Job: seal the joint between two flat aluminium plates, 380 × 150 mm, that carry vacuum to a gripper's suction cups.

Positions from the plates' centre, in mm:
- The lower plate has two separate sets of open channels, 16 wide. They lie within x = 42 to 158 and −42 to −158, and y = ±58.
- The upper plate feeds each set through a G1/4 port at (±50, −50).
- The upper plate also has M8 threads right through at (±150, ±28), above the channels. Studs, set in sealing thread lock, fill them to 0.5 from the joint.
- Ten M6 screws clamp the plates at x = 0, ±100 and ±178, y = ±62.
- Vacuum 0.6 bar. The two sets must not leak into each other.
- 400 a year, for dusty halls.

The simplest seal here is one whole sheet. Cutting windows over the channels would leave thin strips to line up. Left whole, the sheet keeps 84 mm of clamped rubber between the two channel sets.

The sheet does not seal the four stud threads. Over a channel nothing presses it against the upper plate, so air from a leaking thread would push it down and run above it to the port. The thread lock on the studs must keep them tight.

Only two kinds of hole are needed. Two of 14 mm let air through at the ports, just wider than the G1/4 thread, so no rubber edge hangs into the flow. Ten of 7 mm clear the M6 screws.

NBR sheet 1 mm thick is squeezed to about 0.8 mm, which takes up small errors of flatness between the screws. It is laser-cut to the plates' own outline, 380 × 150 mm with 2 mm corners, so it is lined up by its edges.

The model, in FreeCAD:

```python
"""Cup plate gasket."""

import FreeCAD as App
import Part
from FreeCAD import Vector

CUP_PLATE = (380, 150, 20)
CUP_PITCH = 100
GASKET_T = 1

SIDES = (-1, 1)  # either side of the plates' centre
CUP_BOLTS = [(x, s * 62) for x in (-178, -100, 0, 100, 178) for s in SIDES]
CUP_PORTS = [(s * CUP_PITCH / 2, -CUP_PITCH / 2) for s in SIDES]


def blank(length, width, r, holes, thick):
    """A plate with rounded corners and round holes, given as (diameter, places)."""
    plate = Part.makeBox(length, width, thick, Vector(-length / 2, -width / 2, 0))
    corners = [e for e in plate.Edges if e.BoundBox.ZLength > thick / 2]
    plate = plate.makeFillet(r, corners)
    drills = [
        Part.makeCylinder(d / 2, thick + 2, Vector(x, y, -1))
        for d, places in holes
        for x, y in places
    ]
    return plate.cut(drills)


holes = [(7, CUP_BOLTS), (14, CUP_PORTS)]
thick = GASKET_T

result = blank(CUP_PLATE[0], CUP_PLATE[1], 2, holes, thick)
Part.show(result)
```
